Needed: 400 vacuum reservoirs a year, of about 2 litres each, for a lifter whose air carries some water. The body stands upright, 158 mm high, between a bottom plate and a roof plate that are both welded on; air enters through a 132 x 82 mouth in the roof. Measured from the centre of its foot, three G1/4 weld sockets with 14 mm passages join it: on the front face (-Y) a vacuum switch at x 42, z 39 and a drain at x 60, z 10, and on the left face the pumps' outlet at y -24, z 65. The inside runs at 0.8 bar below atmosphere.

Two litres in 158 mm of height need about 127 cm² inside. Hollow section 150 x 100 x 3 in S235 has 144 x 94, which gives 2.1 litres; 120 x 80 would give only 1.3. Bought section also replaces four corner seams that would each have to be airtight, leaving a saw cut and three drilled holes.

The flat sides set the wall. Taken as a strip clamped at the corners, the wide face sees 6 x (0.08 x 144² / 12) / 3² = 92 MPa. With 2 mm it would pass 200 MPa, too close to the 235 MPa yield.

The port heights separate the water. The drain's 14 mm hole begins 3 mm above the foot, and the pumps' hole begins at 58 mm, so water collects below their outlet. The switch's hole begins lower, at 32 mm, so the reservoir must be drained before it holds 0.43 litres, or water enters the switch. All three holes are drilled in one jig.

CAD program (build123d, mm):

```python
"""Reservoir. A length of hollow section 150 x 100 x 3 to EN 10219."""

from build123d import *

MEDIUM = 3
THICK = 6
PORT_HOLE = 14
WALL_TOP = 379
SWITCH_X = 42
SWITCH_Z = 254
TANK_SECTION, TANK_CORNER, TANK_Y, TANK_FOOT = (150, 100), 6, -12, 215
TANK_TOP = WALL_TOP - THICK
TANK_NEAR = TANK_Y - TANK_SECTION[1] / 2
DRAIN_X = 60
DRAIN_Z = 225
OUTLET_Y = -36
OUTLET_Z = 280
LEFT = (-1, 0, 0)
FRONT = (0, -1, 0)
TANK_PORTS = [((SWITCH_X, TANK_NEAR, SWITCH_Z), FRONT), ((DRAIN_X, TANK_NEAR, DRAIN_Z), FRONT), ((-TANK_SECTION[0] / 2, OUTLET_Y, OUTLET_Z), LEFT)]

with BuildPart() as part:
    with BuildSketch():
        RectangleRounded(*TANK_SECTION, TANK_CORNER)
        offset(amount=-MEDIUM, mode=Mode.SUBTRACT)
    extrude(amount=TANK_TOP - TANK_FOOT)
    with Locations([Plane((x, y - TANK_Y, z - TANK_FOOT), z_dir=way) for (x, y, z), way in TANK_PORTS]):
        Hole(PORT_HOLE / 2, 2 * MEDIUM)

result = part.part
```
